Inside a robot's eye a camera looks out through a tinted, domed lens, and a ring of LEDs lights the rim round it. We need something that keeps the LEDs' light off the lens and the camera, and hides the works behind. It lies in the rim's recess, 100.2 mm in diameter, on a ledge with a 94 mm bore. The lens, 100 mm across, stands on it. The camera's barrel is 14 mm in diameter, on the same axis, and ends 6 mm in front of the ledge, where a foam ring seals it to the lens. It is mounted on the robot's frame, not on the eye, so it may sit a little off centre. The finished eye goes on over the barrel and its foam ring, which is 20 mm across. There is no load but the lens; 600 a year, indoors.

Light must be stopped everywhere between the ledge and the camera, and a flat black disc does that. It is cut by laser from 2 mm ABS sheet, which is opaque and stiff enough to lie flat on its rim, and needs no tool.

The disc is 100 mm across, so it drops into the recess with 0.1 mm all round and rests on a 3 mm wide ring of the ledge. The lens then stands on top over the same ring, and both are bonded there with black silicone. It must also fill the gap round the lens's edge, or the lit rim shines into the lens there, above the disc.

The hole is 18 mm, which leaves 2 mm round the camera's barrel. That takes up the scatter between frame and eye, so the disc never pushes the camera out of line. The little light that slips through this gap stays outside the foam ring. With 2 mm of thickness, the barrel stands 4 mm in front of the disc, and the disc's edge doesn't enter its view. The foam ring is 1 mm wider all round than the hole, and squeezes through it as the eye goes on.

CAD program (build123d, mm):

```python
"""Eye mask."""

from build123d import *

LENS_D = 100
MASK_T, MASK_BORE = 2, 18  # a black disc under the lens keeps the lights out of it
EDGE_BREAK = 0.4  # on handled plates that are too large to tumble
CLEARANCE = {3: 3.4, 4: 4.5, 5: 5.5, 6: 6.6, 8: 9}
SINK = 2.24  # ISO 10642: the head over the thread's diameter


def screw_holes(holes, top, bottom=0):
    """Cuts a table of screw holes through the part that is being built."""
    for kind, d, places in holes:
        face = Location((0, 0, bottom), (180, 0, 0)) if kind == "sunk under" else Location((0, 0, top))
        with Locations(*[Pos(x, y) * face for x, y in places]):
            if kind.startswith("sunk"):
                CounterSinkHole(CLEARANCE[d] / 2, SINK * d / 2, counter_sink_angle=90)
            else:
                Hole((d if kind == "tap" else CLEARANCE[d]) / 2)


def ring_outline(outside, bore):
    with BuildSketch() as sketch:
        Circle(outside / 2)
        Circle(bore / 2, mode=Mode.SUBTRACT)
    return sketch.sketch


def eye_mask_outline():
    return ring_outline(LENS_D, MASK_BORE)


outline = eye_mask_outline()
thickness = MASK_T
holes = ()
broken = False

with BuildPart() as part:
    extrude(outline, amount=thickness, dir=(0, 0, 1))
    if broken:
        chamfer(part.faces().filter_by(Plane.XY).edges(), EDGE_BREAK)
    screw_holes(holes, thickness)

result = part.part
```
